- Holds the top of a landing leg under a drone's body.
- Datum: the point where the leg's axis meets the flat underside of the body; x outboard, y fore and aft.
- Body: M4 threads at x -20 and +9, y ±18.
- Leg: 20 mm tube, leaning 20° outward as it goes down. Its end lies 7.9 mm below the datum along the axis. An M3 hole crosses it fore and aft, 25 mm below the datum.
- Landing: 255 N up the leg and up to 35 N m of sideways bending.
- Flight: the cargo box, its battery packs and 10 kg of cargo hang from the four legs, about 18 kg in all. This pulls each leg down with 44 N in hover.
- The leg must not rattle, turn or pull out, and must be replaceable with hand tools.
- Drizzle, dust.
- 240 a year, for all four corners.

A leaning barrel on a flat flange, with ears and a web, would need several set-ups in metal. PA12 powder printing makes it in one piece, and being symmetrical fore and aft it serves every corner.

The barrel is 27 mm across with a 20.2 mm bore and reaches 42 mm down the axis, so it holds 34 mm of tube. At 35 N m the peak bearing pressure is 6 × 35,000 / (20.2 × 34²) = 9 MPa, modest for this nylon.

A 1.5 mm slit on the outboard side and two M4 pinch screws take up the play. The slit starts 9 mm down the axis. As the barrel leans, that is already the flange's underside on the outboard side, so the wall there is split right up to its root and the flange's edge is nicked by 0.9 mm. The slit should start 11 mm down instead, level with the top of the upper ear, which clears the flange. The M3 cross bolt secures the leg against turning and pulling out. Should the pinch screws slacken, it carries the 44 N of hover alone, and presses on its two bosses with 44 / (2 × 3.9 × 3) = 1.9 MPa.

The flange is 42 × 46 × 5 mm. A 5 mm web ties the barrel to its longer, inboard side.

The part in CadQuery (millimetres):

```python
"""Leg socket."""

from math import cos, radians, sin
import cadquery as cq

ARM_Z = 480  # arm axes above the floor
CLEAR = {3: 3.4, 4: 4.5}
BODY_BOTTOM = -45
SLIT_W = 1.5
SKID_Z = 16
SPLAY = 20
LEG_D = 20
LEG_W = (12, 438)
FITTING_D, FITTING_PLAY, LEAD_IN = 27, 0.2, 0.8
TEE_BOSS = 14
LEG_FLANGE_X, LEG_FLANGE_Y, LEG_FLANGE_T, LEG_SCREW_X, LEG_SCREW_Y = (-27, 15), 23, 5, (-20, 9), 18
LEG_SOCKET_L, LEG_EARS_W = 42, (-16, -34)
SOCKET_BOLT_W = -25  # along the leg's axis; the cross bolt carries and clocks the leg
EAR_U, PINCH_R, PINCH_W = 18.5, 5, 14
SIDES = (-1, 1)


def leg_w(z):
    return (z - SKID_Z) / cos(radians(SPLAY))


LEG_SCREWS = [(x, j * LEG_SCREW_Y) for x in LEG_SCREW_X for j in SIDES]
LEG_TOP_W = leg_w(ARM_Z + BODY_BOTTOM)

out = cq.Vector(cos(radians(SPLAY)), 0, sin(radians(SPLAY)))
up = cq.Vector(-sin(radians(SPLAY)), 0, cos(radians(SPLAY)))
leaning = cq.Plane(origin=(0, 0, 0), xDir=out, normal=(0, -1, 0))
across = cq.Plane(origin=(0, 0, 0), xDir=out, normal=up)
ears = [(EAR_U, w) for w in LEG_EARS_W]

# sleeve and its web, cut off level under the body
sleeve = cq.Workplane(across).workplane(offset=10).circle(FITTING_D / 2).extrude(-(LEG_SOCKET_L + 10))
toe = out * (-FITTING_D / 2 + 1) - up * (LEG_SOCKET_L - 12)
web = (
    cq.Workplane("XZ")
    .polyline([(LEG_FLANGE_X[0], 0), (0, 0), (toe.x, toe.z), (LEG_FLANGE_X[0], -LEG_FLANGE_T)])
    .close()
    .extrude(2.5, both=True)
)
above = cq.Workplane("XY").box(100, 100, 50, centered=(True, True, False))

flange = (
    cq.Workplane("XY")
    .center(sum(LEG_FLANGE_X) / 2, 0)
    .rect(LEG_FLANGE_X[1] - LEG_FLANGE_X[0], 2 * LEG_FLANGE_Y)
    .extrude(-LEG_FLANGE_T)
    .edges("|Z")
    .fillet(5)
)
pinch = (
    cq.Workplane(leaning)
    .pushPoints([(EAR_U - 4, w) for w in LEG_EARS_W])
    .slot2D(8 + 2 * PINCH_R, 2 * PINCH_R)
    .extrude(PINCH_W / 2, both=True)
)
bolt_boss = cq.Workplane(leaning).center(0, SOCKET_BOLT_W).circle(4).extrude(TEE_BOSS, both=True)

# bore for the leg, with a chamfer at its mouth
bore_r = (LEG_D + FITTING_PLAY) / 2
bore_top = LEG_W[1] - LEG_TOP_W
bore = (
    cq.Workplane(leaning)
    .polyline([
        (0, bore_top),
        (bore_r, bore_top),
        (bore_r, -LEG_SOCKET_L + LEAD_IN),
        (bore_r + LEAD_IN, -LEG_SOCKET_L),
        (0, -LEG_SOCKET_L),
    ])
    .close()
    .revolve(360, (0, 0), (0, 1))
)
bolt_hole = cq.Workplane(leaning).center(0, SOCKET_BOLT_W).circle(CLEAR[3] / 2).extrude(TEE_BOSS, both=True)
slit = (
    cq.Workplane(leaning)
    .polyline([(0, -9), (30, -9), (30, -LEG_SOCKET_L - 1), (0, -LEG_SOCKET_L - 1)])
    .close()
    .extrude(SLIT_W / 2, both=True)
)
ear_holes = cq.Workplane(leaning).pushPoints(ears).circle(CLEAR[4] / 2).extrude(PINCH_W, both=True)
screw_holes = cq.Workplane("XY").pushPoints(LEG_SCREWS).circle(CLEAR[4] / 2).extrude(-LEG_FLANGE_T)

result = (
    sleeve.union(web)
    .cut(above)
    .union(flange)
    .union(pinch)
    .union(bolt_boss)
    .cut(bore)
    .cut(bolt_hole)
    .cut(slit)
    .cut(ear_holes)
    .cut(screw_holes)
)
```
